A push-button in the wall of a prosthetic arm needs one seal between three parts: circuit board, case and moving button. It keeps rain off the switch in the middle.

The parts follow a teardrop outline A, with round ends of 9.5 and 5.5 mm radius, 14.2 mm apart, joined by 36 mm flanks. The board is flat. Opposite it, 2.2 mm away at rest, lie two faces at the same height: the case's, from 0.6 mm outside A (where its side wall stands) to 1.3 mm inside A, and the button's, which starts 1.6 mm inside A. When pressed, the button comes 0.7 mm closer. Switch, springs and lamps occupy everything more than 4 mm inside A. The seal must not make the button stiff. We fit 40 a year.

One flat ring can bridge case and button if it is soft enough for its inner half to move while its outer half stays put. I cut it from closed-cell silicone sponge, which takes up no water and recovers after long squeezing. It is a flat outline, so a laser cuts it without a die.

The ring runs from 0.3 mm outside A to 3.4 mm inside it. That puts 1.6 mm of its width on the case and 1.8 mm on the button, clears the case's side wall by 0.3 mm, and stays off the switch and lamps.

At 3 mm thick it is squeezed to 2.2 mm at rest, or 27%, which seals both faces all the time. With the button pressed, the inner half goes down to 1.5 mm, or 50%, which soft sponge still allows without becoming solid.

The board has no opening inside the ring yet, and until it gets one the seal makes the button stiff, because the air is shut in. A press then takes 0.7 mm x 203 mm² = 142 mm³ from about 465 mm³ of air, which raises its pressure by some 44 kPa and the force on the button by up to 9 N. Air that escapes past the ring would draw rain in as the button returns. I therefore ask the board's designer for a 1 mm vent hole between the switch and a spring, open to the inside of the arm. Rain gets in there too, and the returning button would suck it through a bare hole, so I also ask for a stick-on vent patch of water-repellent PTFE membrane over the hole on that side. One that passes 100 ml of air a minute at 7 kPa is enough: a press in 0.2 s drives out 142 mm³, a rate of 43 ml a minute, which takes 3 kPa and adds 0.6 N. Hole and patch must both stay free of the board's coating, and be there before the ring is fitted. The ring suits them as it is: its inner edge stays 4 mm from the hole.

The model, in CadQuery:

```python
"""Port gasket."""

import math
import cadquery as cq

DROP = ((5, 9.5), (-9.2, 5.5), 36)  # x and radius of the teardrop's two ends, radius of its flanks
GASKET_INSETS, GASKET_T = (-0.3, 3.4), 3  # case and button both squeeze it onto the board, by 27% at rest


def teardrop(inset):
    """The port's outline, anticlockwise: two round ends joined by tangent arcs, each by three points."""
    (x1, r1), (x2, r2), flank = DROP
    cx = ((flank - r2) ** 2 - (flank - r1) ** 2 + x1 ** 2 - x2 ** 2) / (2 * (x1 - x2))
    cy = math.sqrt((flank - r1) ** 2 - (cx - x1) ** 2)

    def touch(x, side):
        k = (flank - inset) / math.hypot(x - cx, cy)
        return cx + k * (x - cx), side * (k - 1) * cy

    return (
        cq.Workplane("XY")
        .moveTo(*touch(x1, -1))
        .threePointArc((x1 + r1 - inset, 0), touch(x1, 1))
        .threePointArc(touch(0, 1), touch(x2, 1))
        .threePointArc((x2 - r2 + inset, 0), touch(x2, -1))
        .threePointArc(touch(0, -1), touch(x1, -1))
        .close()
    )


result = teardrop(GASKET_INSETS[0]).extrude(GASKET_T).cut(teardrop(GASKET_INSETS[1]).extrude(GASKET_T))
```
